One of the suction pads on a glass lifter is clamped under a steel beam by an M20 stud and a handwheel. This part goes between beam and handwheel.

Working up from the beam's top face: the stud ends at 64 mm. The beam's end is a round eye, 76 mm across. The handwheel's lower face is 60 mm across, and a cap nut seats 16 mm above that face. The nut needs 20 mm of thread.

With a 200 kg pane lying flat, this pad's share pulls on the stud with about 1.1 kN, on top of the tightening. The lifter works outdoors and the part is in full view. We build 100 a year.

The height follows from the stud: 64 mm, less 16 mm of handwheel and 20 mm of thread in the nut, leaves 28 mm. A shorter collar would run the stud deeper into the closed nut; a longer one would take away thread.

I make it 76 mm in diameter, the same as the beam's eye. It then spreads the clamping force over the whole eye and fully supports the 60 mm face of the handwheel. The bore is 21 mm, the close clearance for the M20 stud (the normal one is 22 mm), which keeps the collar within 0.5 mm of the stud's centre.

Over this area the 1.1 kN pull is negligible, so steel would only add weight at the far end of the boom. Aluminium 6061-T6 bar is turned, drilled and painted. Both ends are faced parallel, so the stud is not bent when tightened, and the edges have 1 mm chamfers for the hands.

The part in build123d (millimetres):

```python
"""Pad collar."""

from build123d import *

PAD_BOSS_TOP = 68
HANDWHEEL_Z = 116
ARM_EYE = 78
BEAM_T = 20
CLEAR = {3: 3.4, 5: 5.5, 6: 6.6, 8: 9, 10: 11, 12: 13.5, 16: 17.5, 20: 21}
BASE = (Align.CENTER, Align.CENTER, Align.MIN)


def rims(part):
    return part.edges().filter_by(GeomType.CIRCLE)


outside = ARM_EYE - 2
bore = CLEAR[20]
length = HANDWHEEL_Z - PAD_BOSS_TOP - BEAM_T
edge = 1

with BuildPart() as part:
    Cylinder(outside / 2, length, align=BASE)
    Hole(bore / 2)
    chamfer(rims(part), edge)

result = part.part
```
